Needed: the piece that joins two upright side plates to the cylinder mounting plate above them, on a pneumatic gate valve.

Heights from the side screws; the rod's axis is the centre.
- Side plates: inner faces 56 mm apart, tops at +11.5 mm, two M8 screws each, at ±19.5 mm.
- Mounting plate: underside at +46 mm, four M8 screws on a 76 mm circle, two of them in line with the side plates.
- The cylinder's nose, 43.9 mm across, reaches 10.3 mm below that face and must be centred.
- Cylinder studs with 13 mm nuts hang 21 mm below the mounting plate, at the corners of a 73 mm square. A spanner must reach them.
- A 25 mm rod passes through. At the top of its stroke the 6 mm gate, up to 66 mm wide, rises to +1 mm. Its cross pin reaches 17.4 mm off centre, and a sensor nut in one side plate reaches -2.5 mm.
- Thrust 4.0 kN. Wet plant.
- 800 a year.

The shape changes from two flat sides to a round nose, which suits a casting. I choose ductile iron, sand cast with one flat parting through the axis, then milled, drilled and coated, with the register and the threads masked: 0.06 mm of paint all round would use up the nose's play.

The foot is an arch. A 32 mm gap, 12 mm high, takes the gate with 4 mm to spare above it. A 23 mm slot across it lets in the pin's end and the sensor nut. Four feet remain, each tapped M8. Beside the threads they leave about 360 mm² in all, so 4.0 kN is 11 N/mm².

Above it a 66 mm neck rises to four lobes of 9.5 mm radius on the 76 mm circle. They lie between the corner studs and leave the spanner its room. Their undersides slope by 25°, so the mould releases.

The top is cast 1 mm high and faced. A 44 mm register, 13 mm deep, centres the nose with 0.1 mm of play, and a 38 mm hole below it clears the rod.

CAD program (OpenSCAD, mm):

```openscad
/* Yoke. z = 0 is the underside of its feet, 7 mm below the side screws; BOLT_Z and YOKE_Z count from the pipe's axis. */

$fn = 96;

PAD_X = 28;
DRAFT = 1;
BOLT_Y = 19.5;
BOLT_Z = 211;
YOKE_Z = 204;
YOKE_H = 53;
YOKE_W = 54;
YOKE_NECK_D = 66;
LEG_H = 12;
LEG_X = 16;
LEG_Y = 11.5;
BASE_H = 19;
LOBE_CIRCLE = 76;
LOBE_R = 9.5;
LOBE_H = 19;
LOBE_SLOPE = 25;
REGISTER_D = 44;  // the register centres the rod cap's nose
REGISTER_H = 13;
YOKE_CORE = 38;
SIDES = [1, -1];
ARCH_FILLET = 2;
EPS = 0.01;

function arc(x, y, r, from, to, steps = 24) =
    [for (i = [0:steps]) let (a = from + (to - from) * i / steps) [x + r * cos(a), y + r * sin(a)]];

// Outline of the arch, drawn in by inset on all sides.
function arch(stock, inset) =
    let (
        x = PAD_X + stock - inset,
        convex = ARCH_FILLET - inset,
        concave = ARCH_FILLET + inset,
        foot_x = LEG_X + ARCH_FILLET,
        crown_x = LEG_X - ARCH_FILLET,
        crown_z = LEG_H - ARCH_FILLET
    )
    concat(
        [[x, inset], [x, BASE_H - inset], [-x, BASE_H - inset], [-x, inset]],
        arc(-foot_x, ARCH_FILLET, convex, 270, 360),
        arc(-crown_x, crown_z, concave, 180, 90),
        arc(crown_x, crown_z, concave, 90, 0),
        arc(foot_x, ARCH_FILLET, convex, 180, 270)
    );

// Stepped holes are made of these: down from the current place.
module drilled(d, depth) {
    translate([0, 0, -depth])
        cylinder(d = d, h = depth + EPS);
}

// A cast block that narrows to both sides of the parting, y = 0.
module drafted_arch(stock, half, draft) {
    n = len(arch(stock, 0));
    points = [
        for (y = [-half, 0, half])
            for (p = arch(stock, abs(y) * tan(draft)))
                [p[0], y, p[1]]
    ];
    walls = [
        for (s = [0, 1])
            for (i = [0:n - 1])
                let (
                    j = (i + 1) % n,
                    a = s * n + i,
                    b = s * n + j,
                    c = b + n,
                    d = a + n
                )
                for (triangle = [[a, b, c], [a, c, d]])
                    triangle
    ];
    front = [for (i = [n - 1:-1:0]) i];
    back = [for (i = [0:n - 1]) 2 * n + i];
    polyhedron(points, concat([front, back], walls), convexity = 4);
}

module lobe_plan(r) {
    offset(r = -12) offset(delta = 12) {
        circle(r);
        for (a = [0:90:270])
            rotate(a) translate([LOBE_CIRCLE / 2, 0]) circle(LOBE_R);
    }
}

// Parted at y = 0.
module yoke_casting(stock = 0) {
    r = YOKE_NECK_D / 2;
    foot = YOKE_H - LOBE_H;
    top = YOKE_H + stock;

    // lobes, sloped underneath
    intersection() {
        translate([0, 0, foot])
            linear_extrude(LOBE_H + stock, convexity = 4) lobe_plan(r);
        rotate_extrude()
            polygon([
                [0, foot], [r, foot],
                [2 * r, foot + r * tan(LOBE_SLOPE)],
                [2 * r, top + 1], [0, top + 1]
            ]);
    }

    drafted_arch(stock, YOKE_W / 2, DRAFT);

    // neck, its core runs up into the lobes
    rotate_extrude()
        polygon([
            [0, BASE_H - 3], [YOKE_W / 2 - 2, BASE_H - 3],
            [r, BASE_H - 0.6], [r, foot], [0, foot + 1]
        ]);
}

difference() {
    yoke_casting(1);

    // machined top
    translate([0, 0, YOKE_H])
        cylinder(r = LOBE_CIRCLE, h = 2);

    // machined pads
    for (s = SIDES)
        translate([s * (PAD_X + 5) - 5, -YOKE_W, -1])
            cube([10, 2 * YOKE_W, BASE_H + 1]);

    // room for the upper sensor
    translate([-1.5 * PAD_X, -LEG_Y, -1])
        cube([3 * PAD_X, 2 * LEG_Y, LEG_H + 1]);

    translate([0, 0, YOKE_H]) {
        drilled(REGISTER_D, REGISTER_H);
        drilled(YOKE_CORE, YOKE_H + 1);
        for (a = [0:90:270])
            rotate(a) translate([LOBE_CIRCLE / 2, 0, 0]) drilled(8, LOBE_H + 1);
    }

    for (s = SIDES)
        translate([PAD_X, s * BOLT_Y, BOLT_Z - YOKE_Z])
            rotate([0, 90, 0]) drilled(8, 2 * PAD_X + EPS);
}
```
